When a vacuum interrupter opens, its arc throws off metal vapour. If that settles on the ceramic wall, the wall conducts. Please design the screen that catches it; we need 450 a year.

Heights are from the joint plane between the interrupter's two ceramics.

- Ceramics: two rings, bore 76 mm, outside 86 mm, each 50 mm long, with flat metallised ends that face each other at the joint.
- Contacts: 48 mm across. The fixed face is at +16 mm; the moving face is at +7 mm when open, a 9 mm gap.
- The screen must be held at the joint, touch neither contact, and float electrically.
- It becomes part of the vacuum wall's joint and is brazed there in a vacuum furnace. Its different shrinkage must not crack the ceramic.
- It sees arcs of up to 25 kA and must give off no gas.

The screen has to stand between arc and ceramic without offering the arc a shorter way. I set its inside at radius 33 mm, 9 mm from the contacts' rim, equal to the open gap. A 2 mm wall leaves 3 mm to the ceramic.

It is 70 mm long, 35 mm either side of the joint, and so reaches well past both contact faces. The ends are rounded to 0.8 mm, as sharp edges raise the field.

Oxygen-free copper gives off little gas in the furnace and spreads the arc's heat. It is turned in one piece, so no second joint sits inside the vacuum.

A fin 0.8 mm thick runs out to 82 mm across and lies between the ceramics' ends. Copper shrinks more than alumina as the braze cools; so thin a fin yields before it loads the ceramic dangerously.

The model, in CadQuery:

```python
"""Vapour shield. One piece of copper, a contact gap away from the contacts' rim. Its thin fin lies between the ceramics."""

import cadquery as cq

GAP = 9
CAP_D = 82
SEAL_T = 0.8
SHIELD_H, SHIELD_WALL, SHIELD_FLANGE = 70, 2, SEAL_T
CONTACT_D = 48

inner, edge = CONTACT_D / 2 + GAP, 0.4 * SHIELD_WALL

tube = (
    cq.Workplane("XY", origin=(0, 0, -SHIELD_H / 2))
    .circle(inner + SHIELD_WALL)
    .circle(inner)
    .extrude(SHIELD_H)
    .edges("%CIRCLE")
    .fillet(edge)
)

flange = (
    cq.Workplane("XY", origin=(0, 0, -SHIELD_FLANGE / 2))
    .circle(CAP_D / 2)
    .circle(inner + SHIELD_WALL)
    .extrude(SHIELD_FLANGE)
)

result = tube.union(flange)
```
